This part carries a plate washer's needle arm on a vertical guide and is lifted by a screw's nut; it comes down by weight alone. Datum, head up: x from the centre line, y from the front edge, z from the bench. The guide block's face is at x 46, 20 mm wide about y 250, with M3 threads 15 x 16 mm apart about z 98. The arm, 2.5 mm thick, lies at x 19 to 21.5, with a 4 mm pivot at y 177 and screws at y 167 and 203, all at z 100; its tail's top is z 104, and it must be tilted finely to level the needles. The nut's 10.2 mm body rises at x 32, y 279, from a flange with its top at z 85 and a 3.5 mm hole at y 271; its screw may lean 1 degree in x. Travel is 25 mm down, 3 up. Parts passing below the arm reach z 66, and a wall ends at y 154.5. The arm's tip, at y 22, may be knocked sideways with 30 N. A flag screws on behind, at y 304, with two M3 screws at x 26 and 38, z 90. 1,500 a year.

Guide seat, arm face and nut must agree with each other, and the part must be light, so it is milled from 6061, tumbled and anodised.

A nose 10 mm thick runs forward to y 160, close to the wall, and backs the thin arm. A 30 N knock stresses it to about 20 MPa. Its underside is at z 92, 7 mm higher than the rest, and stays 1 mm above the passing parts when the head is down.

Two fences 20.06 mm apart square the slide on the guide block. Screws reach the block through deep counterbores.

The nut's body has about 1.9 mm of room each way in x and 0.6 mm in y, so it can follow a leaning screw. The slide only rests on the flange. A pressed 2.5 mm pin hangs through the flange's hole and keeps the nut from turning.

A lug over the arm's tail holds an M3 set screw, 46 mm behind the pivot. One turn tilts the arm by 0.5 mm there.

CAD program (build123d, mm):

```python
"""Head slide."""

from build123d import *

CLEAR = {3: 3.4, 4: 4.5}
TAP_DRILL = {3: 2.5, 4: 3.3, 5: 4.2}
PRESS_FIT = -0.02
LONG_DOWEL = (4, 12)
DRIVE_PIN = (2.5, 40)
ARM_X = 19
ARM_T = 2.5
ARM_Y = (22, 230)
ARM_Z = (92, 114)
ARM_TAIL = (211, 104)  # from this y its top is lower, for the levelling screw
SLIDE_X, SLIDE_Y, SLIDE_Z, SLIDE_H = (ARM_X + ARM_T, 43), (160, 304), 98, 26
NOSE_X, NOSE_STEP_R = 31.5, 6.5  # the slide's nose backs the arm up to near the wall
FENCE_X, GUIDE_SEAT, GUIDE_SLOT = 48, 46, (20.06, 27)  # two fences clock the slide on the guide block: their top and floor; width inside and outside
ARM_SCREWS, ARM_PIVOT, ARM_SCREW_Z = (167, 203), 177, 100
LEVEL_LUG, LEVEL_SCREW = (6, 10, ARM_TAIL[1] + 1), (19.8, 223)  # the lug's reach, length and underside; its screw tilts the arm about the pivot until the needles are level
Z_FLAG_SCREWS, Z_FLAG_Z = (26, 38), 90
SLIDE_SEAT = 32.7  # where the heads of the guide block's screws bear
RAIL_Y = 250
GUIDE_HOLES = (15, 16)
SCREW_X = 32
SCREW_Y = 279
NUT_HOLES = 16
NUT_SLOT, NUT_SLOT_R, NUT_SLOT_LEAD = (14, 11.4), 5.5, 0.3  # the nut floats in the slide, and follows the screw as it leans in x
DRIVE_PIN_DEPTH = 7  # one pin in the slide keeps the nut from turning; the nut's flange slides on it and swings about it


def block(x0, x1, y0, y1, z0, z1, mode=Mode.ADD):
    """A box between its faces, in the part being built."""
    with Locations(((x0 + x1) / 2, (y0 + y1) / 2, (z0 + z1) / 2)):
        Box(abs(x1 - x0), abs(y1 - y0), abs(z1 - z0), mode=mode)


def rod(at, way, d, length, d_end=None, mode=Mode.ADD):
    """A cylinder or cone from a point along a direction, in the part being built."""
    with Locations(Plane(at, z_dir=way)):
        if d_end is None:
            Cylinder(d / 2, length, align=(Align.CENTER, Align.CENTER, Align.MIN), mode=mode)
        else:
            Cone(d / 2, d_end / 2, length, align=(Align.CENTER, Align.CENTER, Align.MIN), mode=mode)


def bore(at, way, d, depth, d_end=None):
    rod(at, way, d, depth, d_end, Mode.SUBTRACT)


def blind_hole(at, way, d, depth):
    """It ends in the drill's point."""
    bore(at, way, d, depth)
    bore(Vector(at) + Vector(way) * depth, way, d, 0.3 * d, 0)


UP = (0, 0, 1)
RIGHT = (1, 0, 0)
FRONT = (0, -1, 0)


def grid(u, v):
    return [(a * u / 2, b * v / 2) for a in (-1, 1) for b in (-1, 1)]


def pair(middle, apart):
    return middle - apart / 2, middle + apart / 2


def tapped(at, way, d, depth):
    """A blind thread, drilled three pitches deeper."""
    bore(at, way, d, depth)
    bore(at, way, TAP_DRILL[d], depth + 3 * (d - TAP_DRILL[d]))


def dowel_seat(at, way, d, depth):
    """Reamed for a pressed pin, and drilled a little deeper."""
    bore(at, way, d + PRESS_FIT, depth + 0.5)
    blind_hole(at, way, d - 0.2, depth + 1.5)


GUIDE_SCREWS = [(RAIL_Y + u, SLIDE_Z + v) for u, v in grid(*GUIDE_HOLES)]
SLIDE_UNDER, SLIDE_TOP = pair(SLIDE_Z, SLIDE_H)
FENCES_Y, LUG_ENDS = pair(RAIL_Y, GUIDE_SLOT[1]), pair(LEVEL_SCREW[1], LEVEL_LUG[1])
DRIVE_PIN_AT = (SCREW_X, SCREW_Y - NUT_HOLES / 2)


def slide_profile():
    """The slide from the side: its nose is as high as the arm's underside, to clear the parts that pass below."""
    (y0, y1), step = SLIDE_Y, (ARM_Y[1], ARM_Z[0])
    with BuildSketch() as side:
        Polygon((y0, step[1]), step, (step[0], SLIDE_UNDER), (y1, SLIDE_UNDER), (y1, SLIDE_TOP), (y0, SLIDE_TOP), align=None)
        fillet(side.vertices().sort_by_distance(step)[0], NOSE_STEP_R)
    return Plane.YZ.offset(SLIDE_X[0]) * side.sketch


(x0, x1), (y0, y1), (reach, _, lug_z) = SLIDE_X, SLIDE_Y, LEVEL_LUG
with BuildPart() as part:
    extrude(slide_profile(), amount=FENCE_X - x0, dir=RIGHT)
    for floor, ends in ((NOSE_X, (y0, FENCES_Y[0])), (GUIDE_SEAT, pair(RAIL_Y, GUIDE_SLOT[0])), (x1, (FENCES_Y[1], y1))):
        block(floor, FENCE_X, *ends, SLIDE_UNDER, SLIDE_TOP, Mode.SUBTRACT)
    block(x0 - reach, x0, *LUG_ENDS, lug_z, SLIDE_TOP)
    bore((*LEVEL_SCREW, lug_z), UP, 3, SLIDE_TOP - lug_z)
    with BuildSketch(Plane.XY.offset(SLIDE_UNDER)), Locations((SCREW_X, SCREW_Y)):
        RectangleRounded(*NUT_SLOT, NUT_SLOT_R)
    extrude(amount=SLIDE_H, mode=Mode.SUBTRACT)
    chamfer(part.edges(Select.LAST).group_by(Axis.Z)[0], NUT_SLOT_LEAD)
    dowel_seat((*DRIVE_PIN_AT, SLIDE_UNDER), UP, DRIVE_PIN[0], DRIVE_PIN_DEPTH)
    for y, z in GUIDE_SCREWS:
        bore((x0, y, z), RIGHT, CLEAR[3], GUIDE_SEAT - x0)
        bore((x0, y, z), RIGHT, 6, SLIDE_SEAT - x0)
    for y in ARM_SCREWS:
        bore((x0, y, ARM_SCREW_Z), RIGHT, 4, NOSE_X - x0)
    bore((x0, ARM_PIVOT, ARM_SCREW_Z), RIGHT, LONG_DOWEL[0] + PRESS_FIT, NOSE_X - x0)
    for x in Z_FLAG_SCREWS:
        tapped((x, y1, Z_FLAG_Z), FRONT, 3, 6)

result = part.part
```
